Around the key lock of a server bezel goes a black trim piece, which also lines the slot of the thumb release beside it. Take the lock's axis at the casting's outer face as datum, x along the release's travel, y across it, in mm. The face falls 10.9° toward -y, and y is measured along it. The lock stands square to the face; the release's pad, the casting's openings and all depths run straight back from the bezel's front.

The casting can be sunk 1 mm to the trim's outline, leaving a 2 mm floor that may be pierced. A round land, 15.2 in diameter, stays flush with the face for the lock to clamp on. The lock's head is 17.5 in diameter and sits on that land. The release's pad is 12 x 4.5, centred at x 1.5, y -17, and travels 6 toward -x. Its shutter runs 3.5 below the face. The bezel ends at y -27.5.

Thumbs rub and push on it; it carries no other load. It must stay put without the lock. Plastics here are V-0. We build 50,000 bezels a year, with one each.

This is a trim part with a through slot, so I mould it in black PC-ABS V0. Slot, lock hole and studs all lie along the pull.

The plate is 2 mm thick: half sits in the recess and half stands proud. At 27.5 x 35 mm it frames both lock and release. The slot leaves 0.4 mm round the pad over its whole travel. A 1.2 mm collar carries the slot's wall through the casting, 3 mm below the face, and stops 0.5 mm short of the shutter.

Round the land the hole is 15.6 mm. The lip there is 1 mm thick and level with the land, so the lock's head laps it by about 0.95 mm but clamps on metal. Two 1.6 mm studs pass through the floor and are heat-staked behind it, which holds the trim before the lock is fitted.

The part in FreeCAD (millimetres):

```python
"""Lock surround. Its origin is the brief's datum, but z is the pull, straight out of the bezel's front: the face falls toward -y."""

from math import acos, atan2, cos, hypot, radians, sin, tan
import FreeCAD as App
import Part
from FreeCAD import Vector

LENGTH = 482
END_Z = 21
TOP_Z = 35
CREASE_Y = 168
DRAFT = 1
PLAY = 0.2
END_Y = LENGTH / 2
TILT = atan2(TOP_Z - END_Z, END_Y - CREASE_Y)  # of the end slopes
WALL = 2
PROUD, RECESS, SEAT_D = 1, 1, 18.5
SURROUND_R, SURROUND_X, SURROUND_Y, SHOULDER_Y = 11.5, -16, -23.5, -10
SLIDER_X = 1.5
SLIDER_Y = -17
PAD_L = 12
PAD_W = 4.5
STROKE = 6
SLOT_PLAY = 0.4  # the slider runs free of its slot
COLLAR = 1.2
STUDS, STUD_D, STUD_PROUD = [(-11.5, -10), (8.5, -10)], 1.6, 2.6  # the surround's, heat-staked behind the faceplate
LAND_D = 15.2  # the faceplate rises through the surround, so that the lock is clamped on metal
NORMAL = Vector(0, -sin(TILT), cos(TILT))
FLOOR = RECESS + WALL  # the back of the lock's recess lies so far under the face


def lean(height, angle=DRAFT):
    return height * tan(radians(angle))


def slope(rise):
    """The place of the lock end's slope, so far above the origin."""
    return App.Placement(Vector(0, 0, rise), App.Rotation(Vector(0, 0, 1), NORMAL))


def sloped(foot, low, high, head=None):
    """A plan on that slope, drawn up along z from low to high; with a head, it runs from the one plan to the other."""
    foot.Placement = slope(low)
    if head is None:
        return Part.Face(foot).extrude(Vector(0, 0, high - low))
    head.Placement = slope(high)
    return Part.makeLoft([foot, head], True)


def rounded(corners, radii, grow=0):
    """A polygon with rounded corners, grown all round; the corners keep their centres."""
    arcs = []
    for i, (corner, r) in enumerate(zip(corners, radii)):
        back = (corners[i - 1] - corner).normalize()
        ahead = (corners[(i + 1) % len(corners)] - corner).normalize()
        inward = (back + ahead).normalize()
        half = back.getAngle(ahead) / 2
        centre = corner + inward * (r / sin(half))
        reach = r / tan(half)
        points = [corner + back * reach, centre - inward * r, corner + ahead * reach]
        arcs.append([centre + (p - centre) * ((r + grow) / r) for p in points])
    edges = []
    for i, arc in enumerate(arcs):
        edges.append(Part.makeLine(arcs[i - 1][2], arc[0]))
        edges.append(Part.Arc(*arc).toShape())
    return Part.Wire(edges)


def surround_plan(grow=0):
    angle = atan2(SHOULDER_Y, SURROUND_X) - acos(SURROUND_R / hypot(SURROUND_X, SHOULDER_Y))
    corners = [
        Vector(SURROUND_R, SURROUND_R * tan(angle / 2), 0),  # where the tangents of the round end meet
        Vector(SURROUND_X, SHOULDER_Y, 0),
        Vector(SURROUND_X, SURROUND_Y, 0),
        Vector(SURROUND_R, SURROUND_Y, 0),
    ]
    return rounded(corners, [SURROUND_R, 12, 2.5, 2.5], grow)


def slot_plan(grow):
    """The room that the slider's pad runs through, grown all round."""
    x, y = SLIDER_X - STROKE / 2, SLIDER_Y
    dx, dy = (PAD_L + STROKE) / 2, PAD_W / 2
    corners = [
        Vector(x - dx, y - dy, 0),
        Vector(x + dx, y - dy, 0),
        Vector(x + dx, y + dy, 0),
        Vector(x - dx, y + dy, 0),
    ]
    return rounded(corners, [PLAY] * 4, grow)


def disc(d, at=(0, 0)):
    return Part.Wire(Part.makeCircle(d / 2, Vector(at[0], at[1], 0)))


def slider_slot():
    return sloped(slot_plan(SLOT_PLAY + lean(FLOOR + PROUD)), -FLOOR, PROUD, slot_plan(SLOT_PLAY))


def make_lock_surround(staked=True):
    """The part as fitted, its studs spread into heads; for the mould, staked=False gives the plain studs that pass through the casting."""
    p = sloped(surround_plan(), -RECESS, PROUD, surround_plan(-lean(RECESS + PROUD)))
    p = p.cut(sloped(disc(SEAT_D), 0, PROUD, disc(SEAT_D + 2 * lean(PROUD))))
    face = max(p.Faces, key=lambda f: f.CenterOfMass.dot(NORMAL))
    p = p.makeFillet(0.6, face.Edges)
    collar = SLOT_PLAY + COLLAR
    p = p.fuse(sloped(slot_plan(collar), -FLOOR, 0, slot_plan(collar + lean(FLOOR))))
    p = p.cut(slider_slot())
    land = LAND_D + 2 * PLAY
    p = p.cut(sloped(disc(land), -RECESS, 0, disc(land + 2 * lean(RECESS))))  # the lock's head laps the lip that is left
    spread = 2 if staked else 1
    for at in STUDS:
        p = p.fuse(sloped(disc(STUD_D, at), -FLOOR, 0))
        p = p.fuse(sloped(disc(spread * STUD_D, at), -FLOOR - STUD_PROUD / spread**2, -FLOOR))
    return p.removeSplitter()


result = make_lock_surround()
Part.show(result)
```
